A gripper's control board stands upright in a narrow pocket beside the motor. This part holds it and takes away its heat. Datum: foot of the pocket's outer wall, in its middle; x toward the motor, y across, z up.
- Pocket: aluminium, flat wall 15.4 wide and 58 high, floor at z 0. The gearhead's side is at x 13; from z 17 up, the motor's is at x 12.
- The pocket is reached from above, but a screwdriver gets in only from below, through a 3.4 mm hole in the floor at x 7.5.
- Board: 24 x 52 x 1.6, rear face at x 4, lower edge at z 4; 2.7 mm holes at (y 0, z 7.5) and (1.2, 43).
- Behind the board: the motor bridge at (0, 32), up to 0.5 W, through a 7 x 7 soft pad 2.5 thick when squeezed; an optocoupler 2.3 high at (-6.2, 24.6); insulating film 0.25 thick.
- Shocks from a robot arm; 1,500 a year.

Heat has to go from the bridge into the pocket's wall, so the carrier is an aluminium angle whose leg lies flat on that wall. It is laser cut from 1.5 mm 5052, which bends without cracking, and bent once. The bend is held to 90° at least, because a narrower angle would lift the leg off the wall; a slightly wider one presses the leg's top against it.

The leg is 15 mm wide, just inside the wall's flat part, and 48 mm high. The foot is 11.5 mm long and stays 1.5 mm clear of the gearhead. On its way down it passes the motor with 0.5 mm to spare, so it can't be much longer.

Three 4.2 mm holes take clinched hardware: two standoffs that hold the board 4 mm from the wall, and a nut in the foot for a screw from below. Nothing has to be held inside the pocket while it is tightened.

Between film and board 2.25 mm remain, too little for the 2.3 mm optocoupler. A notch 3.2 mm deep and 6 mm long in the leg's edge gives it room.

The model, in build123d:

```python
"""Board carrier. An angle: the leg lies against the body's wall at x = 0, the foot on the pocket's floor."""

from build123d import *

CARRIER_T, CARRIER_W, CARRIER_H, CARRIER_FOOT, CARRIER_R, CARRIER_CORNER = 1.5, 15, 48, 11.5, 1.5, 1.5
CARRIER_NUT_X = 7.5
CLINCH_HOLE = 4.2
STANDOFFS = [(0, 7.5), (1.2, 43)]
BOARD_L = 52
BOARD_LIFT = 4
OPTO_AT, OPTO_NOTCH_DEEP, OPTO_NOTCH_L = (-6.2, -5.4), 3.2, 6  # the inner optocoupler, the tallest part behind the board: carrier and film are notched for it
OPTO_NOTCH_AT = (-CARRIER_W / 2, BOARD_LIFT + BOARD_L / 2 + OPTO_AT[1])


def opto_notch():
    with BuildSketch() as notch:
        with Locations(OPTO_NOTCH_AT):
            RectangleRounded(2 * OPTO_NOTCH_DEEP, OPTO_NOTCH_L, CARRIER_CORNER)
    return notch.sketch


notch = opto_notch()
with BuildPart() as carrier:
    with BuildSketch(Plane.XZ) as angle:
        Rectangle(CARRIER_T, CARRIER_H, align=Align.MIN)
        Rectangle(CARRIER_FOOT, CARRIER_T, align=Align.MIN)
        fillet(angle.vertices().sort_by_distance((CARRIER_T, CARRIER_T, 0))[0], CARRIER_R)
        fillet(angle.vertices().sort_by_distance((0, 0, 0))[0], CARRIER_R + CARRIER_T)
    extrude(amount=CARRIER_W / 2, both=True)
    fillet(carrier.edges().filter_by(Axis.X).group_by(Axis.Z)[-1] + carrier.edges().filter_by(Axis.Z).group_by(Axis.X)[-1], CARRIER_CORNER)
    with BuildSketch(Plane.YZ):
        add(notch)
    extrude(amount=CARRIER_T, mode=Mode.SUBTRACT)
    with Locations(Plane.YZ.offset(CARRIER_T)), Locations(*STANDOFFS):
        Hole(CLINCH_HOLE / 2, CARRIER_T)
    with Locations((CARRIER_NUT_X, 0, CARRIER_T)):
        Hole(CLINCH_HOLE / 2, CARRIER_T)

result = carrier.part
```
